Needed: the conductor between a switch's moving knives and the clip that holds one end of a blade fuse. It carries 125 A in an indoor cabinet. Datum, in mm: pole centre x 0, mounting face y 0, rotor axis y 32, z 0.
- Knives 10 wide, sprung onto a 3 mm gap, close on it in the plane x -7.5. They lie at 45°, up and to the front, and reach 20.5 from the axis. Open, their edges are 5 from the axis; keep at least 8 of air.
- It leaves the housing through the front wall, y 58 to 60, by a slot 12.3 wide centred on z 34.25 and ending at x -9.1.
- The clip's foot, 12 wide, sits at y 66, centred on x 0, z 34.25, with an M4 screw along y.
- Ribs at y 63 can support it from x 3 to 7.
- Pulling a fuse drags each clip forward with about 36 N; inserting one pushes back.
- The same piece, turned over, serves the fuse's other end. Yearly need: 240,000.

The fuse clip sits across the pole's centre, but the knives work 7.5 mm to one side. So the piece is a flat tongue in the knives' plane, with its front end bent through 90° into a pad for the clip. It is stamped from 3 mm copper, which fits the knives' gap, bent at an inside radius of 3 mm, and silver plated. The 4.3 mm screw hole is drilled after bending.

The tongue is 11 mm wide at its tip: 11 × 3 = 33 mm², or 3.8 A/mm² at 125 A. The tip stands 14 mm from the rotor's axis, leaving 9 mm of air to the open knives.

Only a 12 mm wide strip passes through the wall. Behind it the tongue is about 10 mm wider on one side, and this shoulder lies 0.2 mm from the wall. It takes the 36 N when a fuse is pulled. When a fuse is pushed in, the pad's free end, which runs out to x 7, rests on the ribs.

CAD program (CadQuery, mm):

```python
"""Fuse contact."""

from math import sqrt
import cadquery as cq

DEPTH = 60
WALL = 2
AXIS_Y = 32
BAR = 3
STATION = 7.5
TONGUE_R = 14
TONGUE_W = 11
CLIP_Z = 34.25
CLIP_W = 12
PAD_Y = DEPTH + 2 * BAR
CLIP_HOLE = 4.3


def tongue(way):
    """The two corners of a fixed contact's tip (y, z), toward the front (1) or the rear (-1)."""
    r, w = TONGUE_R / sqrt(2), TONGUE_W / 2 / sqrt(2)
    return (AXIS_Y + way * (r - w), r + w), (AXIS_Y + way * (r + w), r - w)


def along(corner, y):
    return y, corner[1] + abs(y - corner[0])


BEND_X = STATION - 1.5 * BAR
CONTACT_BEND = (CLIP_Z - CLIP_W / 2, CLIP_Z + CLIP_W / 2)
CONTACT_TONGUE = [(DEPTH, CONTACT_BEND[1]), (51, CONTACT_BEND[1]), (45, 34), along(tongue(1)[0], 45), *tongue(1), along(tongue(1)[1], DEPTH - WALL - 0.2),
                  (DEPTH - WALL - 0.2, CONTACT_BEND[0]), (DEPTH, CONTACT_BEND[0])]
PAD_END = 7

# The tongue's corners are rounded, except the three next to the bend
contact = (
    cq.Workplane("YZ", origin=(-STATION - BAR / 2, 0, 0))
    .polyline(CONTACT_TONGUE)
    .close()
    .extrude(BAR)
    .edges("|X")
    .filter(lambda e: e.Center().y < DEPTH - WALL - 1 or e.Center().z < CONTACT_BEND[0] - 1)
    .fillet(2)
)

# The quarter bend of the conductor
quarter = cq.Workplane("XY", origin=(-BEND_X - 2 * BAR, DEPTH, CONTACT_BEND[0])).box(
    2 * BAR, 2 * BAR, CLIP_W, centered=False
)
bar_bend = (
    cq.Workplane("XY", origin=(-BEND_X, DEPTH, CONTACT_BEND[0]))
    .circle(2 * BAR)
    .circle(BAR)
    .extrude(CLIP_W)
    .intersect(quarter)
)

# The pad with its clip hole
pad = (
    cq.Workplane("XZ", origin=(0, PAD_Y, CLIP_Z))
    .moveTo((PAD_END - BEND_X) / 2, 0)
    .rect(PAD_END + BEND_X, CLIP_W)
    .moveTo(0, 0)
    .circle(CLIP_HOLE / 2)
    .extrude(BAR)
)

result = contact.union(bar_bend).union(pad)
```
